This cover turns with a vehicle's drive unit, shields its front gearmotor from floor dirt, holds the sensor that follows a magnetic tape, and carries a cable tray on a 121 mm drum around the column; 200 are needed a year. Taking the swivel axis and the floor as datum, it rests on two webs 135 mm up, with M5 threads at 70 mm to each side and 35.5 mm ahead and behind, and a 70 mm column passes up through it and rocks 3 degrees about a pin 112 mm up. The motor fills 63 to 153 mm ahead, from 30 to 120 mm up, and can move 2 mm further forward; the sensor's top face lies 46 mm up, with M4 threads 184 mm ahead and 70 mm to each side, and chain guards leave 192 mm of width.

Two heights have to be joined round a motor: the webs at 135 mm and the sensor at 46 mm. One sheet with two opposite bends does it. The top lies on the webs, a front wall drops past the motor, and a foot runs forward over the sensor. It is 3 mm S235, laser-cut, 176 mm wide.

The wall's inner face stands 156 mm ahead of the axis. That leaves 3 mm to the motor, and 1 mm when its chain is tensioned to the end, while the sensor stays close to the unit.

The column's hole is 78 mm. Rocking moves the column about 1.4 mm sideways at this height, and the hole leaves 4 mm all round. The top reaches 68.5 mm behind the axis, so the drum stands wholly on it and can be welded all round.

The part in build123d (millimetres):

```python
"""Sensor hood."""

from build123d import *

BRACKET_T = 3
WEB_Y = 30.5
WEB_T = 10
WEB_TOP = 135
HOOD_SCREW_X = 70
TAPE_Y, TAPE_Z = -180, 46
COLUMN_D = 70
DRUM_D = 121
CLEAR = {3: 3.4, 4: 4.5, 5: 5.5, 6: 6.6, 8: 9, 10: 11}
UP = (0, 0, 1)
SIDES = (1, -1)
CUT, FROM_FLOOR = Mode.SUBTRACT, (Align.CENTER, Align.CENTER, Align.MIN)


def at(x, y, z, way=UP):
    """A place whose z axis points along way; on an upright face its y axis points up."""
    return Location(Plane((x, y, z), x_dir=(1, 0, 0) if way[2] else (-way[1], way[0], 0), z_dir=way))


def boss(start, way, d, length, mode=Mode.ADD):
    with Locations(at(*start, way)):
        Cylinder(d / 2, length, align=FROM_FLOOR, mode=mode)


def hole(start, way, d, depth):
    boss(start, way, d, depth, CUT)


def folded(plane, points, t, r, start, end):
    """Sheet t thick, folded along points with inside radius r, from start to end along the plane's normal. It lies to the left of the points."""
    line = [Vector(*p) for p in points]
    normals = [(b - a).normalized().rotate(Axis.Z, 90) for a, b in zip(line, line[1:])]
    mitres = [normals[0], *((a + b) / (1 + a.dot(b)) for a, b in zip(normals, normals[1:])), normals[-1]]
    other = [p + m * t for p, m in zip(line, mitres)]
    with BuildSketch(plane.offset(start)) as section:
        Polygon(*line, *other[::-1], align=None)
        for k in range(1, len(line) - 1):
            outer, inner = (line[k], other[k]) if normals[k - 1].cross(normals[k]).Z > 0 else (other[k], line[k])
            for corner, radius in ((outer, r + t), (inner, r)):
                fillet(section.vertices().sort_by_distance(corner)[0], radius)
    extrude(section.sketch, end - start, dir=plane.z_dir)


def web_screws():
    return [(i * HOOD_SCREW_X, j * (WEB_Y + WEB_T / 2)) for j in (-1, 1) for i in SIDES]


front, top = TAPE_Y + 21, WEB_TOP + BRACKET_T
with BuildPart() as p:
    folded(Plane.YZ, [(DRUM_D / 2 + 8, top), (front, top), (front, TAPE_Z + BRACKET_T), (TAPE_Y - 18, TAPE_Z + BRACKET_T)], BRACKET_T, BRACKET_T, -88, 88)
    hole((0, 0, WEB_TOP), UP, COLUMN_D + 8, BRACKET_T)
    for x, y in web_screws():
        hole((x, y, WEB_TOP), UP, CLEAR[5], BRACKET_T)
    for k in SIDES:
        hole((k * HOOD_SCREW_X, TAPE_Y - 4, TAPE_Z), UP, CLEAR[4], BRACKET_T)

result = p.part
```
